- Top rail of the low fixed front of a baby crib. A fold-down gate is hinged on it.
- Datum: the middle of its top edge.
- Post faces at 600 mm left and right; a 6.3 x 50 mm screw through each 20 mm post, 18 mm below the datum.
- Eleven bars, 20 x 10 mm, stand below at 100 mm pitch, the middle one on the datum. Their tops end 20 mm below it.
- Two butt hinges lie on the top edge, centred 350 mm left and right. Each has two 3 x 16 mm wood screws, 30 mm apart, on the datum line. The hinge pin runs 15 mm in front of that line, and the rail must stay behind it.
- Loads: the gate, about 1.3 kg, and an adult leaning 300 N on the middle with the gate down.
- Heated rooms. 6,000 a year.

With the gate folded away the adult leans straight on this rail. I leave out any help from the bars and size it as a plain 1200 mm beam: 90 N·m at the middle. A 36 x 20 mm cherry rail, weakened there by a 10.2 mm wide mortise 16 mm deep, sees about 37 MPa, under half of what cherry bears. Its front face is 10 mm from the screw line, 5 mm behind the hinge pin.

The mortises open downward, so the top edge stays whole for the hinges. Their 2.1 mm pilots are 16 mm deep, at 335 and 365 mm on each side. They fall between the bars at 305 and 381.25 mm, about 5 mm to the side of the nearest mortise, and end 4 mm short of the level of its floor.

I depart from the brief's eleven bars at 100 mm pitch, which are not safe: they leave gaps of 80 mm, and 90 mm beside the posts, where a crib may have 60 mm at most, so a baby's body can slip through and the head be caught. This rail has fifteen mortises at 76.25 mm pitch, the middle one still on the datum. Fifteen bars take 300 of the 1200 mm, and the other 900 mm make sixteen gaps of 56.25 mm. I ask the designer of the rail at the bars' feet for the same fifteen mortises, and the bars' designer for four more bars. The gate, the rear side and the ends need gaps of 60 mm at most too, which I ask of their designers.

The ends have central 4.5 mm pilots, 34 mm deep, for the frame screws. Moulded stock is sawn to length, mortised on the router and drilled in a jig before staining and lacquering.

The model, in CadQuery:

```python
"""Front upper rail, modelled upside down: the bars' mortises open upward, and the hinge edge is below.

The origin is the middle of the rail, 18 mm from the datum on the hinge edge.
"""

import cadquery as cq

THICK, EDGE_R = 20, 3
RAIL_H = 36
SLAT_W, SLAT_T, SLAT_R = 20, 10, 3.5
FIT = 0.1                       # glue line, a side
SLAT_IN = 16
MORTISE_R = SLAT_R + FIT
LENGTH = 1200                   # standard cot mattress, 1200 x 600; the slats enclose 1208 x 625
PITCH = 76.25                   # gaps of 56.25, also beside the posts; a crib may have 60
SIDE_SLATS = 15
FRAME_SCREW = dict(d=6.3, length=50, head=15, head_h=2, key=4, clear=7, pilot=4.5)
PILOT_DEPTH = 34
SCREW_L = 16
SCREW_PILOT = 2.1
HINGE_X = 350
HINGE_HOLE_PITCH = 30
SIDE_XS = [PITCH * (i - (SIDE_SLATS - 1) / 2) for i in range(SIDE_SLATS)]
HINGE_SCREW_XS = [s * HINGE_X + t * HINGE_HOLE_PITCH / 2 for s in (-1, 1) for t in (-1, 1)]


def mortises(xs, width, thick, depth):
    """A row of round-cornered mortises, sunk into the top face."""
    return (
        cq.Workplane("XY", origin=(0, 0, RAIL_H / 2))
        .pushPoints([(x, 0) for x in xs])
        .rect(width + 2 * FIT, thick + 2 * FIT)
        .extrude(-depth)
        .edges("|Z")
        .fillet(MORTISE_R)
    )


rail = cq.Workplane("XY").box(LENGTH, THICK, RAIL_H).edges("|X").fillet(EDGE_R)
rail = rail.cut(mortises(SIDE_XS, SLAT_W, SLAT_T, SLAT_IN))

for end in ("<X", ">X"):
    rail = (
        rail.faces(end)
        .workplane(origin=(0, 0, 0))
        .hole(FRAME_SCREW["pilot"], PILOT_DEPTH)
    )

result = (
    rail.faces("<Z")
    .workplane(origin=(0, 0, 0))
    .pushPoints([(x, 0) for x in HINGE_SCREW_XS])
    .hole(SCREW_PILOT, SCREW_L)
)
```
